- Close the service window over the plug block in a robot's elbow housing, to IP54.
- Datum: elbow axis; X forward, Z up, in mm.
- The housing's rim is flat. Its outer edge lies 2.2 mm inside the outline through (39, 231), (39, 100), (72, 57), (158, 57), (158, 126), (172, 142) and (172, 231), with corners rounded 16 to 30 mm. The rim is about 9 mm wide.
- M4 threads at (49, 205), (49, 118), (92, 65), (148, 68), (164, 156), (164, 205) and (106, 223).
- A 1 mm rubber gasket lies between and is pressed to 0.8 mm.
- The cover must be earthed through its screws.
- Exposure: welding spatter, no structural load.
- Opened by dealers with a hex key.
- 400 a year.

A flat plate is enough, since the rim is flat and nothing inside needs extra depth. Laser cutting follows the seven-cornered outline without a tool, so I use 5052 sheet, painted.

The edge is set 3 mm inside the given outline. That puts it 0.8 mm inside the real rim, where it cannot overhang and catch, yet it still covers the gasket.

Neighbouring screws are up to 90 mm apart. The sheet is 4 mm thick to keep the gasket pressed between them. Thin sheet would need a folded edge, which this outline makes awkward.

Seven 4.5 mm clearance holes match the threads. The metal is conductive, so a serrated washer under each head can bite through the paint and earth the cover.

The part in CadQuery (millimetres):

```python
"""Side cover, drawn flat: X is the housing's X, Y is the housing's Z, and Z points outward from the gasket."""

import cadquery as cq

ELBOW_OFFSET = 165
STOCK = 3
CLEAR = {3: 3.4, 4: 4.5, 5: 5.5, 6: 6.6, 8: 9, 10: 11}
CASE_BACK = 42
CASE_FRONT = 170
CASE_CHIN = 158
CASE_BOTTOM = 57
MOUTH_OD = 128
CASE_TOP = ELBOW_OFFSET + MOUTH_OD / 2 + 2


def outline(*corners):
    """A wire through corners (x, y, radius)."""
    wire = cq.Wire.makePolygon([cq.Vector(x, y, 0) for x, y, r in corners], close=True)
    for x, y, r in corners:
        corner = min(wire.Vertices(), key=lambda v: (v.Center() - cq.Vector(x, y, 0)).Length)
        wire = wire.fillet2D(r, [corner])
    return wire


CASE_CORNERS = ((CASE_BACK - STOCK, CASE_TOP, 22), (CASE_BACK - STOCK, 100, 30), (72, CASE_BOTTOM, 24), (CASE_CHIN, CASE_BOTTOM, 16), (CASE_CHIN, 126, 20), (CASE_FRONT + 2, 142, 20), (CASE_FRONT + 2, CASE_TOP, 22))
WINDOW_SCREWS = ((CASE_BACK + 7, 205), (CASE_BACK + 7, 118), (92, CASE_BOTTOM + 8), (CASE_CHIN - 10, CASE_BOTTOM + 11), (CASE_FRONT - 6, 156), (CASE_FRONT - 6, 205), (106, CASE_TOP - 8))

SIDE_COVER = 4

result = (
    cq.Workplane("XY")
    .add(outline(*CASE_CORNERS))
    .toPending()
    .offset2D(-3)
    .extrude(SIDE_COVER)
    .faces(">Z")
    .workplane(origin=(0, 0, 0))
    .pushPoints(WINDOW_SCREWS)
    .hole(CLEAR[4])
)
```
